Each rear wheel of a robot mower turns on a 20 mm shaft, and something must hold that shaft, its gearmotor and a seal against a plastic housing: 4,000 a year, in wet grass. Take z outwards from the housing's face, on the wheel's axis. The housing has a 57.3 mm hole and four 4.8 screws 58 x 54 mm apart, which also clamp a 5 mm plate with a 60 mm hole on the outside. The gearmotor sits on the inner side and goes in through that hole; it has a 57 mm flange, a 31.9 mm pilot 2 mm high and four M4 threads on a 50 mm circle, whose screws each have an O-ring under the head, as their holes lead into the housing. The shaft runs in two 6804 bearings (20 x 32 x 7) and a 20 x 35 x 7 seal. The wheel's hub begins at z 41. Its tyre, 162 mm in radius and centred at z 48, brings 100 N up and 40 N sideways.

Bearings, seal and motor must share one axis, and plastic would creep under the bearings. So the part is die-cast in A380, and its seats are bored.

A 4 mm plate, 74 x 70 mm, carries a tube about 41 mm across and 40 mm long, which ends 1 mm before the hub. The bearings sit on either side of a 3 mm shoulder, with their centres 10 mm apart. The worst load gives (40 x 162 + 100 x 20.5) / 10 = 853 N at the inner one and about 950 N at the outer, well under their static rating of some 2.3 kN.

The bearing bore runs through to the back, where it also takes the motor's pilot, so the motor is centred by the same cut. The seal has its own 35 mm seat at the open end.

A groove in the back face holds an O-ring just outside the 57.3 mm hole. The plate's screw holes are cast, with draft.

The model, in FreeCAD:

```python
"""Drive flange."""

import math
import FreeCAD as App
import Part
from FreeCAD import Vector

SIDES = (-1, 1)  # the two signs of y
DRAFT = math.tan(math.radians(1.5))


def polar(r, angle, about=(0, 0)):
    return about[0] + r * math.cos(math.radians(angle)), about[1] + r * math.sin(math.radians(angle))


def pairs(*spots):
    return [(x, side * y) for x, y in spots for side in SIDES]


def outline(x, y, r, z=0, inset=0):
    """A closed wire round the oblong from (-x, -y) to (x, y), with corner radius r, moved inward by inset."""
    cx, cy = x - r, y - r
    centres = [(cx, cy), (-cx, cy), (-cx, -cy), (cx, -cy)]
    runs = []
    for k, centre in enumerate(centres):
        runs.append([Vector(*polar(r - inset, 90 * k + a, centre), z) for a in (0, 45, 90)])
    edges = []
    for run, after in zip(runs, runs[1:] + runs[:1]):
        edges.append(Part.Arc(*run).toShape())
        edges.append(Part.LineSegment(run[-1], after[0]).toShape())
    return Part.Wire(edges)


def turned(profile):
    """A section (r, z), revolved about z."""
    points = [Vector(r, 0, z) for r, z in profile]
    face = Part.Face(Part.makePolygon(points + points[:1]))
    return face.revolve(Vector(0, 0, 0), Vector(0, 0, 1), 360)


def post(d, tip, root, at, slope):
    """A core pin: d across at the height tip, and wider toward its root above."""
    height = root - tip
    return Part.makeCone(d / 2, d / 2 + slope * height, height, Vector(*at, tip))


MOUNT_SCREWS = pairs((-29, 27), (29, 27))
FLANGE_T, FLANGE_L, GEARBOX_SCREWS = 4, 40, [polar(25, a) for a in (0, 90, 180, 270)]
INNER_BEARING = 14
OUTER_BEARING = 24
REAR_SEAL = 33
BEARING_SEAT = 15.99  # 32 N7
FLANGE_BACK = [(16.5, 0), (BEARING_SEAT, 0.5), (BEARING_SEAT, INNER_BEARING + 7), (14, INNER_BEARING + 7)]
FLANGE_FRONT = [(14, OUTER_BEARING), (BEARING_SEAT, OUTER_BEARING), (BEARING_SEAT, REAR_SEAL - 0.4), (17.5, REAR_SEAL - 0.4), (17.5, FLANGE_L - 1), (18, FLANGE_L)]

bore = [(0, 0), *FLANGE_BACK, *FLANGE_FRONT, (0, FLANGE_L)]

plate = Part.makeLoft([outline(37, 35, 8), outline(37, 35, 8, FLANGE_T, 2 * DRAFT * FLANGE_T)], True, True)
hub = Part.makeCone(20.9, 20.3, FLANGE_L - FLANGE_T, Vector(0, 0, FLANGE_T))
flange = plate.fuse(hub).removeSplitter()
hub_root = [
    e for e in flange.Edges
    if isinstance(e.Curve, Part.Circle)
    and abs(e.Curve.Radius - 20.9) < 0.001
    and abs(e.Curve.Center.z - FLANGE_T) < 0.001
]
flange = flange.makeFillet(0.6, hub_root)

cuts = [turned(bore), turned([(29.3, 0), (31.6, 0), (31.5, 1.15), (29.4, 1.15)])]  # seats; groove of the O-ring
cuts += [post(4.5, 0, FLANGE_T, s, 0.04) for s in GEARBOX_SCREWS]
cuts += [post(5.3, 0, FLANGE_T, s, 0.04) for s in MOUNT_SCREWS]
for tool in cuts:
    flange = flange.cut(tool)

result = flange.removeSplitter()
Part.show(result)
```
